At the foot of a lunar arm's vertical joint hangs the motor's can, and below it a cable spool whose inner half must turn with the can. This part connects them. z = 0 is the spool's side.
- Can: aluminium, 64 mm across, 1.5 mm wall, its end at z = 19 with a 2 mm rounded edge. A 2.05 mm hole in its wall, at -90° and z = 26, sets the angle.
- Spool rotor on z = 0: 76 mm flange, 63.9 mm pilot 2 long, four M3 screws on a 70 mm circle from 45°, 2 mm dowel at radius 36 and -51°.
- Three 7 mm cables, side by side, rise from the rotor's middle and leave toward +x near z = 10. Their plugs are 19.5 x 6.5 x 10 mm.
- A fixed post passes 60 mm from the axis.
- Drag of the cold spool: 1 N m allowed.
- It must come off without opening the can. One a year.

The can has no threads at its end, so the part grips it from outside. It is a slit collar of aluminium 6061, the can's own metal, so the grip does not change with the cold. It is milled from billet.

The ring is 76 mm across and 32 mm high. Its upper 13 mm fit over the can. A 2 mm slit and an M3 screw through two ears close it. The ears reach 51 mm from the axis and clear the post.

A ledge bored to 58 mm sets the height; it reaches 1 mm past the can's rounded edge. A dog-point screw at z = 26 enters the hole in the can and fixes the angle.

Below the ledge the 64 mm bore centres the rotor's pilot, and the 6 mm wall takes its four M3 threads and the dowel. A window 30 mm wide and 22 mm high lets the cables out side by side, and is wide enough for a plug.

The part in CadQuery (millimetres):

```python
"""Can clamp. A slit collar on the azimuth's can, which carries the spool's rotor on z = 0. The can stops on its ledge, and a dog clocks it. The bundles rise through its window."""

import math
import cadquery as cq

SMALL_BARREL = 76
LARGE_CAN = 64
PRESS = -0.02
PITCH = {2: 0.4, 2.5: 0.45, 3: 0.5, 4: 0.7, 5: 0.8, 6: 1, 8: 1.25}
CLEAR = {2: 2.4, 2.5: 2.9, 3: 3.4, 4: 4.5, 5: 5.5, 6: 6.6}
CAN_L = 85
VENT_ANGLE, VENT_Z = -35, -78
ROTOR_PCD = 70
ROTOR_PILOT = 64
ROTOR_DOWEL, ROTOR_DOWEL_R, ROTOR_DOWEL_ANGLE, ROTOR_DOWEL_IN = 2, 36, 51, 3.5
ADAPTER_L, ADAPTER_GAP, ADAPTER_ANGLE, LEDGE_D, LEDGE_T = 32, 19, -65, 58, 2
AZIMUTH_CAN_ANGLE = -120


def polar(r, angle):
    return r * math.cos(math.radians(angle)), r * math.sin(math.radians(angle))


def circle(pcd, count, start=0):
    return [polar(pcd / 2, start + 360 * k / count) for k in range(count)]


def halfway(pcd, count):
    return circle(pcd, count, 180 / count)


def face_at(z, way=1):
    """A face at z that looks along way; x and y stay the piece's for a pattern that is symmetric about x."""
    return cq.Plane(origin=(0, 0, z), xDir=(1, 0, 0), normal=(0, 0, way))


def bore(face, points, d, depth):
    return cq.Workplane(face).pushPoints(points).circle(d / 2).extrude(-depth)


def tap(face, points, d, depth, through=False):
    """Tapped holes: the thread at its major diameter, and the drill's run-on under a blind one."""
    thread = bore(face, points, d, depth)
    if through:
        return thread
    return thread.union(bore(face, points, d - PITCH[d], depth + 2 * PITCH[d]))


def dowel_hole(face, points, d, fit, depth):
    """A blind reamed hole, with the drill's run-on."""
    return bore(face, points, d + fit, depth).union(bore(face, points, d - 0.2, depth + 1))


def radial(angle, r, z):
    """A face on a round piece's side; its x is the piece's z."""
    return cq.Plane(origin=(*polar(r, angle), z), xDir=(0, 0, 1), normal=(*polar(1, angle), 0))


ROTOR_DOWELS = [polar(ROTOR_DOWEL_R, ROTOR_DOWEL_ANGLE)]
CLAMP_EAR, CLAMP_SLIT = 12, 2
CLAMP_SCREW = cq.Plane(origin=(-SMALL_BARREL / 2 - 8, CLAMP_EAR / 2, ADAPTER_L - 6), xDir=(1, 0, 0), normal=(0, 1, 0))
CLAMP_DOG = radial(AZIMUTH_CAN_ANGLE + VENT_ANGLE - ADAPTER_ANGLE, SMALL_BARREL / 2, ADAPTER_GAP + CAN_L + VENT_Z)

ears = (
    cq.Workplane("XY", origin=(0, 0, ADAPTER_L - 12))
    .circle(SMALL_BARREL / 2)
    .extrude(12)
    .union(
        cq.Workplane("XY", origin=(-SMALL_BARREL / 2 - 13, 0, ADAPTER_L - 12))
        .box(SMALL_BARREL / 2 + 13, CLAMP_EAR, 12, centered=(False, True, False))
    )
    .edges("|Z")
    .filter(lambda e: -SMALL_BARREL / 2 < e.Center().x < 0)
    .fillet(4.2)
)
slit = cq.Workplane("XY", origin=(-SMALL_BARREL, 0, 0)).box(
    SMALL_BARREL, CLAMP_SLIT, ADAPTER_L, centered=(False, True, False)
)
window = cq.Workplane("XY").box(SMALL_BARREL, 30, ADAPTER_GAP + 3, centered=(False, True, False))

clamp = (
    cq.Workplane("XY")
    .circle(SMALL_BARREL / 2)
    .extrude(ADAPTER_L)
    .union(ears)
    .cut(bore(face_at(ADAPTER_L), [(0, 0)], LEDGE_D, ADAPTER_L))
    .cut(bore(face_at(ADAPTER_L), [(0, 0)], LARGE_CAN, ADAPTER_L - ADAPTER_GAP))
    .cut(bore(face_at(0, -1), [(0, 0)], ROTOR_PILOT, ADAPTER_GAP - LEDGE_T))
    .cut(slit)
    .cut(window)
    .cut(bore(CLAMP_SCREW, [(0, 0)], CLEAR[3], CLAMP_EAR / 2))
    .cut(tap(CLAMP_SCREW, [(0, 0)], 3, CLAMP_EAR, through=True))
    .cut(tap(face_at(0, -1), halfway(ROTOR_PCD, 4), 3, 6))
    .cut(dowel_hole(face_at(0, -1), ROTOR_DOWELS, ROTOR_DOWEL, PRESS, ROTOR_DOWEL_IN + 0.5))
    .cut(tap(CLAMP_DOG, [(0, 0)], 3, 7, through=True))
)

result = clamp
```
